This plate carries a delivery robot's lift and electronics, indoors, 2,000 a year, inside a round cover of 264 mm inner radius. From its centre, +x rearward, in mm, it meets M6 posts at (±100,±86) and an M6 stop bracket at (227,±20); spindles at (0,±100), each pressing down 393 N round a Ø25 hole, with three M4 on Ø46 from +x; Ø12 rods at (±65,±90), with M4 at ±16 in y; a Ø42 motor at (111.8,0) sliding −5 to +1.5 in x, with M4 at (101.8,±28); and a Ø10 hose at (−132,16). M4 screws hold lid posts (−125,−14), (140,±160), stays (−183,±150), guard (−35,0), (107,±52), lidar (−208,±54), switches (−73,±8), computer (−194±50,±35), driver (−10±70,187±30), fan (−170,57), (−120,107), clip (50,−22) and covers (radius 228, ±25°, ±50°); M3 holds a board (0/±95,−185±45), and leads pass through.

Nearly everything on this plate is a hole in a flat face, so it is laser-cut from 5052-H32 sheet, then tapped.

- **Thickness:** 4 mm gives an M4 screw a full diameter of thread. Most equipment then screws straight in, with no nuts to hold underneath.
- **Outline:** a disc of 258 mm radius, which leaves about 6 mm to the cover.
- **Stop bracket:** its two M6 screws go into clinch nuts, since 4 mm is short for an M6 thread.
- **Motor:** its opening and its two screw holes are slots 6.5 mm longer than they are wide. The motor slides in to take the belt and out to tighten it.
- **Spindles:** the 25 mm holes leave a seat under each bearing's outer ring, so the thrust goes straight into the plate.
- **Leads and air:** six 57 mm holes, one of them under the fan, and four 25 mm holes for grommets join the two levels. Two larger windows lie under the wheel driver and the board.

The model, in CadQuery:

```python
"""Upper plate."""

import math
import cadquery as cq

SIDES = (-1, 1)  # left, right
CLEAR = {3: 3.4, 3.5: 3.9, 4: 4.5, 5: 5.5, 6: 6.6}  # ISO 273 clearance holes
CLINCH = {3: 4.2, 4: 5.4, 6: 8.7}
PLATE_R = 258
PLATE_T = 4
POST_GRID = (200, 172)
LID_POSTS = [(-125, -14), (140, -160), (140, 160)]
SCREW_Y = 100
BELT_L = 600
PULLEY_TEETH = 20
BELT_PITCH = 5
MOTOR_X = math.sqrt(((BELT_L - PULLEY_TEETH * BELT_PITCH) / 2 - SCREW_Y) ** 2 - SCREW_Y**2)
MOTOR_D = 42
TENSION_SCREWS = [(-10, -28), (-10, 28)]
MOTOR_SLIDE = (-5, 1.5)
GUARD_BOLTS = [(-35, 0), (107, -52), (107, 52)]
HOUSING_LIP = 25
HOUSING_PCD = 46
ROD_D = 12
ROD_GRID = (130, 180)
BUSH_SCREWS = 32
COMPUTER_X, COMPUTER_SCREWS = -194, (100, 70)
DRIVER_AT, DRIVER_SCREWS = (-10, 187), (140, 60)
POWER_AT = (0, -185)
POWER_BOARD = (200, 100)
BOARD_EDGE = 5
FAN_AT, FAN_SCREWS = (-145, 82), 50
LIDAR_X = -208
LIDAR_FEET = 108
LIMIT_X = -60
ANGLE_HOLE = 15
DRUM_STAY = (-198, 150)
COVER_BOLT_R, COVER_BOLT_ANGLES = 228, (50, 25)  # rear drum, hatch
STOP_X = 214
STOP_SCREWS = [(13, -20), (13, 20)]
DRAIN_AT = (-132, 16)
HOSE_D = 10
WIRE_X, WIRE_Y, WIRE_HOLE_D, WAYS = 38, 124, 25, [(-155, -92), (158, -78), (158, 78)]
CLIP_AT = (60, -22)
CLIP_REACH = 10


def polar(r, degrees):
    return r * math.cos(math.radians(degrees)), r * math.sin(math.radians(degrees))


def grid(dx, dy, centre=(0, 0)):
    """The corners of a rectangle; its two ends if one size is 0."""
    return [(centre[0] + x, centre[1] + y) for x in sorted({-dx / 2, dx / 2}) for y in sorted({-dy / 2, dy / 2})]


def bolt_circle(d, count, start, centre=(0, 0)):
    return [(centre[0] + x, centre[1] + y) for x, y in (polar(d / 2, start + k * 360 / count) for k in range(count))]


def panel(width, height, radius, centre):
    return cq.Workplane("XY").center(*centre).rect(width, height).extrude(PLATE_T).edges("|Z").fillet(radius)


DRUM_BOLTS, HATCH_BOLTS = ([polar(COVER_BOLT_R, side * a) for side in SIDES] for a in COVER_BOLT_ANGLES)
POSTS = grid(*POST_GRID)
RODS = grid(*ROD_GRID)
LIFT_SCREWS = grid(0, 2 * SCREW_Y)
COMPUTER_BOLTS = grid(*COMPUTER_SCREWS, (COMPUTER_X, 0))
HOUSING_BOLTS = [p for centre in LIFT_SCREWS for p in bolt_circle(HOUSING_PCD, 3, 0, centre)]
TENSION_BOLTS, CLIP_BOLT = [(MOTOR_X + x, y) for x, y in TENSION_SCREWS], (CLIP_AT[0] - CLIP_REACH, CLIP_AT[1])
BUSH_BOLTS = [p for centre in RODS for p in grid(0, BUSH_SCREWS, centre)]
DRIVER_BOLTS, FAN_BOLTS = grid(*DRIVER_SCREWS, DRIVER_AT), grid(FAN_SCREWS, FAN_SCREWS, FAN_AT)[::3]
LIDAR_BOLTS, LIMIT_BOLTS = grid(0, LIDAR_FEET, (LIDAR_X, 0)), grid(0, 16, (LIMIT_X - 13, 0))
STOP_BOLTS = [(STOP_X + x, y) for x, y in STOP_SCREWS]
STAY_BOLTS = grid(0, 2 * DRUM_STAY[1], (DRUM_STAY[0] + ANGLE_HOLE, 0))


def board_holes(size, centre=(0, 0)):
    return [(centre[0] + k * (size[0] / 2 - BOARD_EDGE), centre[1] + s * (size[1] / 2 - BOARD_EDGE)) for k in (-1, 0, 1) for s in SIDES]


plate = (
    cq.Workplane("XY")
    .circle(PLATE_R)
    .extrude(PLATE_T)
    .cut(panel(110, 70, 12, DRIVER_AT))
    .cut(panel(170, 66, 12, POWER_AT))
    .faces(">Z")
    .workplane(origin=(0, 0, 0))
    .pushPoints([FAN_AT, *WAYS, (-140, -168), (-130, 172)])
    .hole(57)
    .pushPoints(grid(2 * WIRE_X, 2 * WIRE_Y))
    .hole(WIRE_HOLE_D)
    .pushPoints(LIFT_SCREWS)
    .hole(HOUSING_LIP)
)

# the motor slides in to take the belt, and out to tighten it
for d, points in ((MOTOR_D + 1, [(MOTOR_X, 0)]), (CLEAR[4], TENSION_BOLTS)):
    plate = (
        plate.pushPoints([(x + sum(MOTOR_SLIDE) / 2, y) for x, y in points])
        .slot2D(MOTOR_SLIDE[1] - MOTOR_SLIDE[0] + d, d)
        .cutBlind(-PLATE_T)
    )

result = (
    plate.pushPoints(RODS)
    .hole(ROD_D + 1.5)
    .pushPoints(POSTS)
    .hole(CLEAR[6])
    .pushPoints(LID_POSTS + STAY_BOLTS)
    .hole(CLEAR[4])
    .pushPoints(STOP_BOLTS)
    .hole(CLINCH[6])
    .pushPoints(
        HOUSING_BOLTS + BUSH_BOLTS + DRIVER_BOLTS + FAN_BOLTS + LIDAR_BOLTS + LIMIT_BOLTS
        + DRUM_BOLTS + HATCH_BOLTS + GUARD_BOLTS + COMPUTER_BOLTS + [CLIP_BOLT]
    )
    .hole(4)
    .pushPoints([DRAIN_AT])
    .hole(HOSE_D + 0.5)
    .pushPoints(board_holes(POWER_BOARD, POWER_AT))
    .hole(3)
)
```
